At each front corner of a slide stainer's cabinet, the front panel, which carries a 1.75 kg touchscreen, has to be joined to a side panel that lies further out and further back. Taking x from the machine's middle, y back from the front and z up from the bench, the front panel's rear face is at y = 2 and its edge at x = 540, while the side panel's flange faces forward at y = 32 from x = 546 outward, with M4 threads at x = 558, z = 130 and 300. A hollow trim covers the corner from x = 540 outward, and its lowest screw boss ends there at y = 15, z = 93. A foot plate below reaches up to z = 82, the front panel's top flange lies at z = 371, and the two corners are mirror images; the yearly need is 400.

The two panels are 30 mm apart in depth, so the post is a Z-section folded from 2 mm DC01. One 30 mm flange lies against the back of the front panel for welding, the web runs back along the panel's edge, and a 31 mm flange rests on the side panel. The screws into that panel go in from the front, where the trim then hides their heads. The web also takes the screw of the trim's lowest boss.

Both corners use the same piece. Its holes are mirrored about mid-height, so turning it end for end makes a left post into a right one. The price is one spare trim hole at the top. This fixes the length: the middle must lie at z = 215, halfway between the two threads, and the lower end at z = 84 clears the foot plate by 2 mm, which gives 262 mm.

All holes are 4.5 mm, with play for the M4 screws and the trim's 3.5 mm screw. The post is powder coated with the front panel after welding.

The model, in OpenSCAD:

```openscad
// Front post, for the corner at positive x. x and y are the machine's;
// z = 0 is the post's mid-height, 215 above the bench.

$fn = 96;

T = 2;  // sheet of the post and the panels
BOTTOM = 65;
HALF = 540;  // half width between the trims
SIDE = 578;  // half width over the side panels
INSET = 32;
FLOOR_T = 3;
FLOOR = BOTTOM + T + FLOOR_T;
FRONT_TOP = 373;
FOOT_PLATE_T = 12;
POST_Z0 = FLOOR + FOOT_PLATE_T + 2;
POST_Z1 = FRONT_TOP - 27;
BOTH = [-1, 1];

FRONT_SCREWS = [for (z = [130, 300]) [558, INSET - T, z]];
TRIM_TOE = [15, 93];

middle = (POST_Z0 + POST_Z1) / 2;
eps = 0.01;

// Points of an arc about c, from angle a to angle b.
function arc(c, r, a, b, n = $fn / 4) =
    [for (i = [0:n]) let (w = a + (b - a) * i / n) c + r * [cos(w), sin(w)]];

// Sheet folded twice, with an inner bend radius of T.
module profile() {
    front_bend = [HALF - 2 * T, 3 * T];
    back_bend = [HALF + T, INSET - 2 * T];
    polygon(concat(
        [[HALF - 30, T]],
        arc(front_bend, 2 * T, -90, 0),
        arc(back_bend, T, 180, 90),
        [[SIDE - 9, INSET - T], [SIDE - 9, INSET]],
        arc(back_bend, 2 * T, 90, 180),
        arc(front_bend, T, 0, -90),
        [[HALF - 30, 2 * T]]
    ));
}

// A hole along +z, opened a little below its start.
module hole(d, depth = 12) {
    translate([0, 0, -eps])
        cylinder(d = d, h = depth + eps);
}

module post() {
    difference() {
        linear_extrude(height = POST_Z1 - POST_Z0, center = true)
            profile();

        for (p = FRONT_SCREWS)
            translate(p - [0, 0, middle])
                rotate([-90, 0, 0])
                    hole(4.5);

        for (s = BOTH)
            translate([HALF - T, TRIM_TOE[0], s * (middle - TRIM_TOE[1])])
                rotate([0, 90, 0])
                    hole(4.5);
    }
}

post();
```
